- Hollow motor shaft of a robot joint: it links rotor, gear input and brake, and a 17 mm wire tube runs through it without touching.
- Positions along the axis, in mm from the gear's output face:
  - lip seal on a 22 mm land, −4 to 0
  - gear's wave generator, 23 mm bore, 1.5 to 10.5
  - loose sleeve, then a 25 x 7 mm bearing, 30.5 to 37.5
  - bonded rotor, 30 mm bore, 43 to 65
  - rear 25 x 7 mm bearing, from 66.5
  - brake clutch from 76, whose shims must turn with the shaft
  - encoder ring, M23 x 0.5, from 82, which stops on the shaft's end at 84.5
- Torque 3.5 N m at most, at 3,030 rpm; the clutch spring presses with 150 N.
- Grease at the gear end, dry elsewhere.
- 12,000 a year.

Everything has to slide on from one end or the other, so the diameters grow toward the middle: 22, 23 and 25 mm from the gear's end, 23 and 25 from the brake's. Between them a 33 mm collar stops the rotor.

The 19 mm bore clears the wire tube by 1 mm all round and leaves only 1.5 mm of wall under the seal. Strength allows that: at the wave generator's seat, 3.5 N m makes under 3 MPa of shear. The thin wall must still hold ground press seats true, so the shaft is turned from quenched and tempered 42CrMo4 tube. The journals are 0.005 mm over size on the radius and the wave generator's seat 0.015 mm.

The seal's lip runs on its land at up to 3.5 m/s, and quenched and tempered steel, at some 30 to 35 HRC, is too soft for that. So the land is induction-hardened to at least 45 HRC, then plunge-ground to Ra 0.2 to 0.8 µm, since turning marks would pump grease past the lip. The press seats, too, are ground only after the hardening, which can warp so thin a wall.

The rotor's seat is 0.015 mm under size on the radius, for glue. Two flats, 21.8 mm across, drive the clutch's shims; keyways would cut too deep here. The end is faced square, because the encoder ring stops on it and so sets the clutch spring's length.

The model, in FreeCAD:

```python
"""Large motor shaft. Z runs from the gear toward the brake; the gear's output face lies at Z = -54."""

import math
import FreeCAD as App
import Part
from FreeCAD import Vector

web = 4  # wall between gear and motor
gear_face = -54  # output face of the gear
gear_seat = -20  # its flexspline flange, on the web
cam_width = 9
shaft_seal = (11, 14, 4)  # between motor shaft and output flange: radii, width
stack = 18
rotor_bore = 15  # radius
cup_top = 16
bearing = ("6805", 12.5, 14.42, 18.5, 7)  # radii of bore, inner ring and outside, width
shaft_end_r = 11.5  # seats of wave generator and brake star
shaft_bore = 9.5  # radius
STACK_FOOT = -9  # the stator's shoulder
PRESS = 0.005
CAM_PRESS = 0.015
SLIP = 0.015  # the rotor's seat is this much under size on the radius, for glue
CLUTCH_FOOT = 6
SHAFT_TOP = 14.5
SHAFT_FLAT = 0.6


def chamfered(corners):
    """An outline of (r, z); a third number chamfers that corner."""
    points = []
    for before, corner, after in zip([corners[-1], *corners], corners, [*corners[1:], corners[0]]):
        for other in (before, after) if len(corner) > 2 else ():
            share = corner[2] / math.dist(corner[:2], other[:2])
            points.append(tuple(c + (o - c) * share for c, o in zip(corner[:2], other)))
        if len(corner) == 2:
            points.append(corner)
    return points


def half_section(corners):
    points = [Vector(r, 0, z) for r, z in chamfered(corners)]
    return Part.Face(Part.makePolygon(points + points[:1]))


def front_bearing_foot():
    return gear_seat + web - 0.5 - bearing[4]


def rear_bearing_foot():
    return STACK_FOOT + stack + 3.5


def motor_shaft_outline():
    """From the seal's land over the wave generator's seat, front journal, rotor seat and rear journal to the clutch and the thread of the code ring."""
    _, journal, ring_r, _, width = bearing
    land_r, _, land = shaft_seal  # induction-hardened to at least 45 HRC, then plunge-ground to Ra 0.2 to 0.8; the press seats are ground after the hardening
    journal, cam_r, end_r, step_r, seat_r = journal + PRESS, shaft_end_r + CAM_PRESS, shaft_end_r, ring_r - 0.34, rotor_bore - SLIP
    foot, cam_foot, top, front, rear = gear_face - land - 0.2, gear_face + 1.5, cup_top + SHAFT_TOP, front_bearing_foot() + width, rear_bearing_foot()
    cam_top, rotor_foot, brake = cam_foot + cam_width + 0.3, STACK_FOOT - 2, cup_top + CLUTCH_FOOT
    return [(shaft_bore, foot), (land_r, foot, 0.5), (land_r, cam_foot - 1), (cam_r, cam_foot), (cam_r, cam_top), (journal, cam_top, 0.3), (journal, front), (step_r, front), (step_r, rotor_foot - 2),
            (rotor_bore + 1.5, rotor_foot - 2), (rotor_bore + 1.5, rotor_foot), (seat_r, rotor_foot), (seat_r, rear - 1.5), (step_r, rear - 0.7), (step_r, rear),
            (journal, rear), (journal, brake, 0.3), (end_r, brake), (end_r, top, 0.3), (shaft_bore, top)]


shaft = half_section(motor_shaft_outline()).revolve(Vector(0, 0, 0), Vector(0, 0, 1), 360)

# two flats drive the clutch's shims
flat = Part.makeBox(2, shaft_end_r, SHAFT_TOP, Vector(shaft_end_r - SHAFT_FLAT, -shaft_end_r / 2, cup_top + CLUTCH_FOOT))
shaft = shaft.cut([flat, flat.rotated(Vector(0, 0, 0), Vector(0, 0, 1), 180)])

result = shaft.removeSplitter()
Part.show(result)
```
